This panel closes a toy robot's right flank and joins torso, arm and wheeled pod. From the torso's middle, u runs back, v up and w outward. The torso's side outline is ±22.2 at v = 30, ±37.1 at -12.8 and ±24.6 at -30; its two halves close on a groove at w = 20.9 to 23.0, narrowing by 0.6 degrees from the seam, with an opening 2.35 mm inside the outline. The arm's 8 mm peg turns at (0, 14.2): a 10.8 mm boss bears at w = 28, a 13.4 mm keeper at 23.5, and the forearm sweeps outside 30.2. The pod bears at w = 27.5. Its spigot, 23.0 mm round with flats 18.0 apart, enters at (6.2, -12.1), rear end 5 degrees low; bosses for 2 mm screws stand at (21.7, -18.0) and (-10.2, -15.2). Loads are 0.53 N m from the arm and 25 N down into the pod; volume is 200,000 a year.

Three neighbours meet here, so the panel is a ribbed ABS moulding with a wall of about 1.5 mm.

A flange round its inner edge fills the torso's groove with 0.075 mm of play a side. Its outer face tapers with the groove, so it bears all round, and closing the torso holds the panel without screws.

The shoulder bore is about 8.3 mm wide, a little more toward the arm for draft, and 4.5 mm long, in a boss as wide as the keeper. Prising the arm loads the boss's edge, so ribs run from it to the rim, and one runs down toward the pod.

The spigot's hole has about 0.15 mm of clearance a side. Two 2.2 mm holes pass the screws that clamp the pod. They leave only 0.1 mm a side, so if the clamped joint slips, the screws take the downward load before the spigot does: 25 N over two 2 mm screws in a 1.5 mm wall is 4.2 N/mm², which ABS bears easily. A collar round the big hole and a cross rib brace the wall where the pod bears.

Outside, the panel tapers to a flat face at w = 27.5, and a raised ring surrounds the arm's seat.

The model, in CadQuery:

```python
"""Right side panel: X is u, Y is v and Z is -w. It is drawn as the left panel, with Z outward, and mirrored at the end."""

import math
import cadquery as cq


def sin(angle):
    return math.sin(math.radians(angle))


def cos(angle):
    return math.cos(math.radians(angle))


def tan(angle):
    return math.tan(math.radians(angle))


def polar(radius, angle, about=(0, 0)):
    return about[0] + radius * cos(angle), about[1] + radius * sin(angle)


def bearing(start, end):
    return math.degrees(math.atan2(end[1] - start[1], end[0] - start[0]))


WALL = 1.5
RIB = 1
CORE_DRAFT = 0.6  # ribs, bosses and bores
PLAY = 0.2  # running fits, on the diameter
SLIP = 0.15  # keys and locating pins
LEAD_IN = 0.3
CLEAR_D = 2.2
WHEEL_D = 24
AXLE = (7.5, WHEEL_D / 2)
MOTOR_AT = (0, 20.5)
MOTOR_D = 20.1
MOTOR_FLATS = 15.1
SPIGOT_AT = (AXLE[0] + MOTOR_AT[0], AXLE[1] + MOTOR_AT[1])
SPIGOT_WALL = 1.2
MOUNTS, MOUNT_PAD = [(AXLE[0] + way * 16, 28) for way in (-1, 1)], (5.2, 11.6)
LEAN, TORSO_AT = 5, (0.3, 44)
TORSO_W = 24.5
TORSO_H = 30
TORSO_TOP, TORSO_WAIST, TORSO_FOOT = 22.2, (37.1, -12.8), 24.6
TORSO_PEAK = TORSO_H + TORSO_TOP * tan(CORE_DRAFT)
SIDE_INSET, SIDE_BEVEL, SIDE_FACE = 2.5, 5.8, 27.5
FLANGE_Z, BRACE_Z = 21, 23
FLANGE_PLAY = SLIP / 2  # on each side, so that the torso doesn't rattle on the pods
SHOULDER_Z, SHOULDER_D, SHOULDER_RING, SHOULDER_SEAT = 14.2, 17.6, 29.2, 28
SHOULDER_RIBS = {**dict.fromkeys((-25, 0, 25), (4 * TORSO_W, FLANGE_Z + 0.5)), 90: (2 * SHOULDER_Z + 6, BRACE_Z + 0.2)}  # by angle: length and crest
LINK_D = 8
LINK_BEARING = 4.5
LINK_RETAINER_D = 13.4
SHOULDER_INSIDE = SHOULDER_SEAT - LINK_BEARING
ARM_BOSS_D = 10.8


def pod_on_side(body, at=(0, 0)):
    """The body, placed at the pod's X and Y, as the side panel sees it."""
    return body.translate((at[0] - TORSO_AT[0], at[1] - TORSO_AT[1], 0)).rotate((0, 0, 0), (0, 0, 1), -LEAN)


def rounded(corners, least=0.4):
    """The polygon through corners (x, y, radius), listed anticlockwise; no radius shrinks below least."""

    def outline(grow=0, height=0):
        turns = []
        for before, corner, after in zip(corners[-1:] + corners, corners, corners[1:] + corners[:1]):
            start, turn = bearing(before, corner) - 90, (bearing(corner, after) - bearing(before, corner) + 180) % 360 - 180
            radius = math.copysign(max(corner[2] + math.copysign(1, turn) * grow, least), turn) if corner[2] else 0
            centre = polar((grow - radius) / cos(turn / 2), start + turn / 2, corner)
            turns.append([polar(radius, start + part * turn, centre) for part in (0, 0.5, 1)])
        sketch = cq.Workplane("XY", origin=(0, 0, height)).moveTo(*turns[0][0])
        for corner, arc, following in zip(corners, turns, turns[1:] + turns[:1]):
            if corner[2]:
                sketch = sketch.threePointArc(arc[1], arc[2])
            sketch = sketch.lineTo(*following[0])
        return sketch.close()

    return outline


def oblong(width, height, radius=0, at=(0, 0)):
    return rounded([(at[0] + x * width / 2, at[1] + y * height / 2, radius) for x, y in ((1, -1), (1, 1), (-1, 1), (-1, -1))])


def stack(outline, levels):
    """A solid through the outline at levels (height, grow)."""
    wires = [outline(grow, height).val() for height, grow in levels]
    return cq.Workplane(obj=cq.Solid.makeLoft(wires, True))


def drafted(outline, tip, root, grow=0, draft=CORE_DRAFT):
    """A rib, pad or pocket that has its size at the tip and widens toward the root."""
    return stack(outline, [(tip, grow), (root, grow + abs(root - tip) * tan(draft))])


def turned(profile):
    """The profile (radius, height) revolved about Z."""
    return cq.Workplane("XZ").polyline(profile).close().revolve(360, (0, 0, 0), (0, 1, 0))


def post(d, tip, root, draft=CORE_DRAFT):
    """A round post or core pin along Z, d at its tip."""
    return turned([(0, tip), (d / 2, tip), (d / 2 + abs(root - tip) * tan(draft), root), (0, root)])


def bore(d, mouth, floor, draft=0):
    """A hole along Z, d at its floor, with a lead-in at its mouth."""
    lead, r = math.copysign(LEAD_IN, floor - mouth), d / 2 + abs(floor - mouth) * tan(draft)
    return turned([(0, mouth), (r + LEAD_IN, mouth), (r, mouth + lead), (d / 2, floor), (0, floor)])


def motor_outline(grow=0, height=0):
    r, y = MOTOR_D / 2 + grow, MOTOR_FLATS / 2 + grow
    x = math.sqrt(r**2 - y**2)
    return (
        cq.Workplane("XY", origin=(0, 0, height))
        .moveTo(x, -y)
        .threePointArc((r, 0), (x, y))
        .lineTo(-x, y)
        .threePointArc((-r, 0), (-x, -y))
        .close()
    )


TORSO_CORNERS = [(TORSO_FOOT, -TORSO_H, 5), (*TORSO_WAIST, 5), (TORSO_TOP, TORSO_H, 4)]
torso_outline = rounded([(0, -TORSO_PEAK, 200), *TORSO_CORNERS, (0, TORSO_PEAK, 200), *[(-x, y, r) for x, y, r in TORSO_CORNERS[::-1]]], 1.8)

foot, hole = TORSO_W + 0.2, SPIGOT_WALL + 0.4
shoulder = (0, SHOULDER_Z, 0)

room = stack(torso_outline, [(FLANGE_Z, -SIDE_INSET - WALL + 0.1), (foot - 0.5, -SIDE_INSET - WALL), (SIDE_FACE - WALL, -SIDE_BEVEL - 0.7)])
# the shoulder's bearing, tied by ribs to the rim and to the pod's collar
room = room.cut(post(LINK_RETAINER_D, SHOULDER_INSIDE, SIDE_FACE).translate(shoulder))
retainer = post(LINK_RETAINER_D + 0.6, SHOULDER_INSIDE + LEAD_IN, FLANGE_Z, 5)  # room for the retainer
for angle, (length, tip) in SHOULDER_RIBS.items():
    rib = drafted(oblong(length, RIB), tip, SIDE_FACE).rotate((0, 0, 0), (0, 0, 1), angle)
    room = room.cut(rib.cut(retainer).translate(shoulder))
# a collar and a rib brace the wall where the pod bears on it
brace = oblong(4 * TORSO_W, RIB, at=(AXLE[0], MOUNTS[0][1] + MOUNT_PAD[1] / 2 - RIB))
room = room.cut(pod_on_side(drafted(brace, BRACE_Z, SIDE_FACE)))
room = room.cut(pod_on_side(drafted(motor_outline, BRACE_Z, SIDE_FACE, hole + 1.2), SPIGOT_AT))

# the flange's face follows the draft of the torso's lip, so that it bears all round
ridge, reach = TORSO_W - WALL - FLANGE_PLAY, 2 * TORSO_W
eaves = ridge - reach * tan(CORE_DRAFT)
roof = (
    cq.Workplane("XZ")
    .polyline([(-reach, 0), (reach, 0), (reach, eaves), (0, ridge), (-reach, eaves)])
    .close()
    .extrude(reach, both=True)
)
flange = (
    torso_outline(-WALL - FLANGE_PLAY, FLANGE_Z)
    .extrude(TORSO_W - FLANGE_Z)
    .intersect(roof)
    .edges()
    .filter(lambda edge: edge.BoundingBox().zmin > FLANGE_Z + 1 and edge.BoundingBox().xlen > 0.1)
    .chamfer(0.45)
)

panel = (
    stack(torso_outline, [(FLANGE_Z + 1, -SIDE_INSET), (foot, -SIDE_INSET - 0.1), (SIDE_FACE, -SIDE_BEVEL)])
    .faces(">Z")
    .edges()
    .fillet(1.5)
    .union(flange)
)
ring = turned([
    (0, SIDE_FACE),
    (SHOULDER_D / 2, SIDE_FACE),
    (SHOULDER_D / 2 - 1.6, SHOULDER_RING),
    (ARM_BOSS_D / 2 + 0.9, SHOULDER_RING),
    (ARM_BOSS_D / 2 + 0.4, SHOULDER_SEAT),
    (0, SHOULDER_SEAT),
])
panel = (
    panel.union(ring.translate(shoulder))
    .cut(room)
    .cut(bore(LINK_D + PLAY, SHOULDER_SEAT, FLANGE_Z, CORE_DRAFT).translate(shoulder))
)

# holes for the pod's spigot and screws
spigot = stack(motor_outline, [(FLANGE_Z, hole + 0.06), (SIDE_FACE - WALL / 2, hole), (SIDE_FACE + 1, hole + 0.02)])
panel = panel.cut(pod_on_side(spigot, SPIGOT_AT))
for mount in MOUNTS:
    panel = panel.cut(pod_on_side(post(CLEAR_D, SIDE_FACE - 2, SIDE_FACE + 1, 0), mount))

result = panel.mirror("XY")
```
